In the elbow of a palletizing robot an iron rocker turns on a thin bearing, and this part keeps the bearing's outer ring in the rocker. That ring is 279.4 mm outside and 269.7 inside, and stands 0.04 mm proud of the rocker's face, which is about 322 mm across with its 4 mm rounded edge. Only 8 mm lie between this face and the forearm, which turns past it; a round pad on the forearm, 262 mm across, turns inside the bearing's circle. Off-centre link pulls push the outer ring outward with up to about 2 kN. The yearly need is 300.

The ring must be held all round, in 8 mm of depth, without touching anything that turns. A flat washer does it, laser-cut from 4 mm S235, and leaves 4 mm to the forearm.

Its bore is 272 mm. It covers 3.7 mm of the bearing's outer ring, stays off the seal inside that, and clears the forearm's pad by nearly 5 mm. The outside is 318 mm, within the rocker's outline; its last 2 mm lie over the rounded edge.

Eight M4 screws on a 296 mm circle leave 6 mm of iron between their threads and the bearing's seat. At some 4 kN each they clamp with 32 kN, far above the 2 kN of push. Their heads are countersunk, 9 mm across and 2.25 deep, so nothing stands up into the gap. As the bearing stands 0.04 mm proud, the screws nip it before the washer meets the rocker.

The model, in CadQuery:

```python
"""Clamp ring."""

import cadquery as cq

CLEARANCE = {3: 3.4, 4: 4.5, 5: 5.5, 6: 6.6, 8: 9, 10: 11, 12: 13.5, 16: 17.5, 24: 25}

ROCKER_HOLE = 272
CLAMP_RING = (318, 4)
ROCKER_TAPS = (8, 296)  # count, circle

clamp = (
    cq.Workplane("XY")
    .circle(CLAMP_RING[0] / 2)
    .circle(ROCKER_HOLE / 2)
    .extrude(CLAMP_RING[1])
    .faces(">Z")
    .workplane(origin=(0, 0, CLAMP_RING[1]))
    .polarArray(ROCKER_TAPS[1] / 2, 180 / ROCKER_TAPS[0], 360, ROCKER_TAPS[0])
    .cskHole(CLEARANCE[4], 9, 90)
)

result = clamp
```
